A robot's swinging track arm is a 10 mm aluminium plate, and this hub joins it to the steel shaft that turns it with up to 100 N m, where a clutch slips. From the start of the shaft's taper (25 mm, narrowing 1:10 over 23 mm, with a 6 mm key and an M8 thread in its end), the plate's inner face lies 11 mm outward; it has a 40 mm seat and six 6.6 mm holes on a 60 mm circle, the first 30° from the key, and its end is rounded to 68 mm radius. A fixed sleeve ends 2 mm inboard of the taper's start, a 32 mm washer under the shaft's end screw bears on the hub, and two hubs a year are needed for wet, gritty work.

A plain keyed bore would work loose as the arm rocks, so the hub is drawn up the taper. With 15 kN from the M8 screw and a friction of 0.12, the taper holds about 0.12 × 15000 / (0.05 + 0.12) × 0.0119 = 126 N m, more than the clutch lets through. The key only backs it up.

The hub is turned from 7075-T6, because the taper spreads it and the flange takes threads. A flange 90 mm across and 11 mm thick backs the plate, and a 40 mm barrel centres it. The barrel runs to 24 mm, which is 3 mm past the plate and 1 mm past the shaft's end, so the washer pulls on the hub and on nothing else.

Six M6 threads go through the flange. Each screw sees 100 / (6 × 0.03) = 556 N sideways, which friction under the plate carries. Over the broached keyway 5 mm of wall remains.

CAD program (FreeCAD, mm):

```python
"""Flipper hub."""

import math
import FreeCAD as App
import Part
from FreeCAD import Vector

KEYWAY = {3: (1.8, 1.4), 5: (3, 2.3), 6: (3.5, 2.8)}  # DIN 6885: depth in the shaft and in the hub
LEAD_IN = 0.5  # chamfer on turned edges
SLIP = 0.04  # comes off a shaft or spigot that slides into its seat
SHAFT_BEARING = (25, 37, 7)
PLATE_X = 355
HUB_X, HUB_D, HUB_BARREL, HUB_L, HUB_PCD = 344, 90, 40, 24, 60
HUB_TAPER, HUB_SEAT = 1 / 10, 24  # the shaft's end, and the diameter from which its keyway is measured


def ring(diameter, count, start=0, z=0):
    angles = [math.radians(start + 360 * k / count) for k in range(count)]
    return [Vector(diameter / 2 * math.cos(a), diameter / 2 * math.sin(a), z) for a in angles]


def drilled(body, spots, d, depth):
    return body.cut([Part.makeCylinder(d / 2, depth, spot, Vector(0, 0, -1)) for spot in spots])


def revolved(*section):
    """Returns the body of revolution of a half section (radius, z)."""
    points = [Vector(r, 0, z) for r, z in section]
    half = Part.Face(Part.makePolygon(points + points[:1]))
    return half.revolve(Vector(0, 0, 0), Vector(0, 0, 1), 360)


def hub_keyway(body, d, key):
    return body.cut(Part.makeBox(d / 2 + KEYWAY[key][1], key, 400, Vector(0, -key / 2, -200)))


def make_flipper_hub():
    flange, mouth = PLATE_X - HUB_X, SHAFT_BEARING[0] / 2
    rim, barrel = HUB_D / 2, (HUB_BARREL - SLIP) / 2
    bore = lambda z: mouth - HUB_TAPER * z / 2
    hub = revolved(
        # taper bore
        (bore(LEAD_IN) + LEAD_IN, 0),
        (bore(LEAD_IN), LEAD_IN),
        (bore(HUB_L - 1), HUB_L - 1),
        (bore(HUB_L - 1), HUB_L),
        # barrel
        (barrel - LEAD_IN, HUB_L),
        (barrel, HUB_L - LEAD_IN),
        (barrel, flange),
        # flange
        (rim - LEAD_IN, flange),
        (rim, flange - LEAD_IN),
        (rim, LEAD_IN),
        (rim - LEAD_IN, 0),
    )
    hub = hub_keyway(hub, HUB_SEAT, 6)
    return drilled(hub, ring(HUB_PCD, 6, 30, flange), 6, flange)


result = make_flipper_hub()
Part.show(result)
```
